Tools are bolted to this piece at the end of a robot's wrist, and it turns with them. 1,200 are needed a year.

The tool side follows ISO 9409-1-40-4-M6. From that face, going back into the wrist:
- A fixed ring ends at 13 mm. The lip seal in it, 22 mm bore, lies between 13 and 17 mm. The heads of the ring's four M3 screws, on a 38 mm circle, stand out to 10 mm.
- The outer ball bearing has a 20 mm bore and lies from 18 to 25 mm.
- A driven stub, 12 mm across, begins at 21 mm. It has an M6 thread in its end and a 4 mm key, 1.5 mm proud, from 39 to 59 mm.
- A shim against the inner ball bearing lies at 61 mm. Both inner rings must be held together without play.

The flange transmits 6 Nm, 14 Nm at peak. A 5 kg tool has its centre 200 mm ahead of the face. The wrist works in sticky mist, and no fastener may stand into the tool's recess. At the joint's zero, a calibration dimple on the flange must line up with one on the wrist, a quarter turn anticlockwise from the key as seen from the tool.

One turned piece serves as tool plate, seal track, bearing seat and spacer. Its sleeve reaches back over the stub to the shim at 61 mm. A single M6 screw through the middle then pulls the flange onto the stub and clamps both inner rings.

The screw's washer sits 10.5 mm below the face, so a low head stays just under the floor of the 25 mm recess. A broached keyway carries the torque. It leaves 1.9 mm of wall over its corners in the sleeve, which is one reason for 42CrMo4; wear under the seal's lip is another.

The plate is 50 mm across and 9 mm thick, with four M6 threads on a 40 mm circle and a 6 mm pin hole. The threads run right through, and the fixed ring's screw heads lie 1 mm behind them, so a tool's screws may enter by 9 mm at most. Behind it the body narrows to 30 mm, then to the 22 mm seal track, which is also the bearing's shoulder. This shoulder is 1 mm high, and the bearing's own rounded corner can take up to 0.6 mm of that. A 0.5 mm chamfer, as on the flange's other turned edges, would leave a flat only 0.5 mm high, which such a corner misses by 0.1 mm. So this edge has a rounding of 0.2 mm instead. Its flat is 0.8 mm high, and at least 0.2 mm of that bears on the ring. The seal's lip has to slide over this edge as the flange goes in, and usually wants 0.6 mm there. So the rounding must be polished and the lip greased, and the first flanges must be drawn out again to see whether the lip is whole. Bore, bearing seat and seal track are ground.

CAD program (CadQuery, mm):

```python
"""Tool flange. Its axis is z, which points at the tool. The tool's face is at z = 85, so a depth behind the face is 85 - z."""

import math
import cadquery as cq

LEAD_IN = 0.4
SEAT = 0.01
SHIM = 0.5
EDGE = 0.5
FLANGE_OUT = 85
SEAL_BORE = 22
KEY_WIDTH, KEY_PROUD = 4, 1.5  # proud: how far it stands out of the shaft
BODY_HALF = 23.5
START = BODY_HALF + SHIM
NECK_TO = 67
RETAINER_TO = NECK_TO + 5
STUB_D = 12
SCREW_SEAT = 74.5
SHOULDER_ROUND = 0.2  # leaves the bearing a flat to bear on; polished, as the seal's lip slides over it
SCREW_D, DOWEL_D = 6, 6
TOOL_DOWEL = [(20, 0)]


def mark(at, out):
    """A calibration dimple. Two of them stand in line across a joint at its zero, which tells the controller the motor's turn"""
    r, depth = 1.5, 1.5
    tip = depth + r * math.tan(math.radians(31))
    return (
        cq.Workplane(cq.Plane(origin=at, xDir=out, normal=(0, 0, 1)))
        .polyline([(0, 0), (0, r), (-depth, r), (-tip, 0)])
        .close()
        .revolve(360, (0, 0), (1, 0))
    )


outside = [
    (19.8 / 2 - EDGE, START),
    (19.8 / 2, START + EDGE),
    (19.8 / 2, NECK_TO - 7),
    ((20 + SEAT) / 2, NECK_TO - 7),
    ((20 + SEAT) / 2, NECK_TO),
    (SEAL_BORE / 2, NECK_TO),
    (SEAL_BORE / 2, RETAINER_TO + 0.6),
    (15 - EDGE, RETAINER_TO + 0.6),
    (15, RETAINER_TO + 0.6 + EDGE),
    (15, FLANGE_OUT - 9),
    (25 - EDGE, FLANGE_OUT - 9),
    (25, FLANGE_OUT - 9 + EDGE),
    (25, FLANGE_OUT - EDGE),
    (25 - EDGE, FLANGE_OUT),
]
inside = [
    (STUB_D / 2 + EDGE, START),
    (STUB_D / 2, START + EDGE),
    (STUB_D / 2, SCREW_SEAT - EDGE),
    (STUB_D / 2 + EDGE, SCREW_SEAT),
    (17.5 / 2, SCREW_SEAT),
    (17.5 / 2, FLANGE_OUT - 4 - EDGE),
    (17.5 / 2 + EDGE, FLANGE_OUT - 4),
    (12.5, FLANGE_OUT - 4),
    (12.5, FLANGE_OUT - EDGE),
    (12.5 + EDGE, FLANGE_OUT),
]

skin = (
    cq.Workplane("XZ")
    .polyline(outside + inside[::-1])
    .close()
    .revolve(360, (0, 0), (0, 1))
)
skin = (
    skin.edges()
    .filter(
        lambda e: e.geomType() == "CIRCLE"
        and abs(e.Center().z - NECK_TO) < 1e-4
        and abs(e.radius() - SEAL_BORE / 2) < 1e-4
    )  # the outer of the two edges at that height
    .fillet(SHOULDER_ROUND)
)

keyway = cq.Workplane("XY", origin=(0, 0, START)).box(
    STUB_D / 2 + KEY_PROUD + 0.2, KEY_WIDTH, FLANGE_OUT - START, centered=(False, True, False)
)
tool_face = cq.Workplane("XY", origin=(0, 0, FLANGE_OUT))

result = (
    skin.cut(keyway)
    .copyWorkplane(tool_face)
    .polarArray(20, 45, 360, 4)
    .hole(SCREW_D)
    .copyWorkplane(tool_face)
    .pushPoints(TOOL_DOWEL)
    .cskHole(DOWEL_D, DOWEL_D + 2 * LEAD_IN, 90)
    .cut(mark((0, 25, 80.5), (0, 1, 0)))
)
```
